Three of these per machine, 600 a year: members that stiffen the deck of a stair-climbing load carrier from behind. The deck is aluminium sheet, 2 mm thick, lying flush between two aluminium rails whose inner faces are 311 mm apart. The rails are 50 mm deep from their front faces, and nothing should stand out behind them. Each member is welded to both rails at its ends, which carry its load, and stitched to the deck. Along the rails each member has 26 mm, because a battery holder sits next to two of them.

Cabinets are strapped down on the deck. Count on a third of a 400 kg load on one member, 1.3 kN, spread over its length. Near welds, allow 110 MPa in aluminium. The whole platform is carried by hand into vans, so weight matters.

Taken as a beam with pinned ends, the member sees 1,300 N × 311 mm / 8 = 51 N m. Square tube of 20 × 20 × 2 has a section modulus of about 725 mm³, so it runs at 70 MPa. That fits under the 110 allowed, without counting on help from the deck sheet.

A folded channel could carry this too, but it would need bending, and its open side twists. Tube comes ready, weighs about 115 g a piece in 6061, and gives a flat face for stitch welds to the deck.

At 20 mm wide it clears the battery holder by at least 3 mm. Behind the 2 mm deck it ends 22 mm from the rails' front, well inside their depth. It is sawn square to 311 mm and needs no other work.

The model, in FreeCAD:

```python
"""Deck rib."""

import FreeCAD as App
import Part
from FreeCAD import Vector

RAIL_W = 30
RAIL_WALL = 2
RAIL_OUT = 185.5
RAIL_IN = RAIL_OUT - RAIL_W
RIB_W = 20


def tube_corner(wall):
    return min(1.5 * wall, 3)


def rounded_bar(length, w, h, r):
    bar = Part.makeBox(length, w, h, Vector(0, -w / 2, -h / 2))
    if r > 0:
        long_edges = [e for e in bar.Edges if e.BoundBox.XLength > length / 2]
        bar = bar.makeFillet(r, long_edges)
    return bar


w = RIB_W
h = RIB_W
wall = RAIL_WALL
length = 2 * RAIL_IN

outer = rounded_bar(length, w, h, tube_corner(wall))
inner = rounded_bar(length, w - 2 * wall, h - 2 * wall, tube_corner(wall) - wall)

result = outer.cut(inner)
Part.show(result)
```
